Four of these go on every cooler, 20,000 a year, to clamp a rubber coolant hose on its barb for life. Describe the part in its final, closed state.

The barb starts at a flange with a 7.65 mm seat, 0.8 mm long, which should centre your part. Beyond it the root is 6.6 mm, with three ridges of 7.6, and the barb ends 14 mm from the flange. The hose is 6 mm in the bore and 11.5 outside. Pushed on, it swells to 12.4 mm over the ridges.

The joint must stay tight at 2.25 bar and 60 °C and resist a pull of 100 N. It is never reopened.

A joint that is never opened needs no screw or spring. I choose a crimped sleeve of 6063, turned from bar, deburred and anodised; the metal is ductile enough to close evenly. It is turned 14.75 mm outside, with a 12.5 bore that passes over the swollen hose and a 9.9 hole in its lip; the sizes below and the model are those after crimping.

Closed, the bore is 11 mm. Over a ridge the hose wall is (12.4 - 7.6) / 2 = 2.4 mm thick and is squeezed to (11 - 7.6) / 2 = 1.7, which is 29%. Between the ridges it is squeezed less, so the rubber bulges there and locks behind them. Whether that holds 100 N has to be tested.

The outside is 13.5 mm, a wall of 1.25. The length of 14.5 covers the whole barb and half a millimetre more. At the flange a 0.8 mm lip with a 7.9 mm hole runs on the seat, centres the sleeve and gives the hose's end a stop. Both outer edges are chamfered by 0.3.

The model, in FreeCAD:

```python
"""Collar, as crimped."""

import FreeCAD as App
import Part
from FreeCAD import Vector

COLLAR_D, COLLAR_L = 13.5, 14.5
COLLAR_BORE = 11
COLLAR_LIP = 0.8
COLLAR_HOLE = 7.9
BREAK = 0.3

collar = Part.makeCylinder(COLLAR_D / 2, COLLAR_L)
rims = [e for e in collar.Edges if isinstance(e.Curve, Part.Circle)]
collar = collar.makeChamfer(BREAK, rims)

bore = Part.makeCylinder(COLLAR_BORE / 2, COLLAR_L - COLLAR_LIP, Vector(0, 0, COLLAR_LIP))
hole = Part.makeCylinder(COLLAR_HOLE / 2, COLLAR_L)
collar = collar.cut(bore).cut(hole)

result = collar
Part.show(result)
```
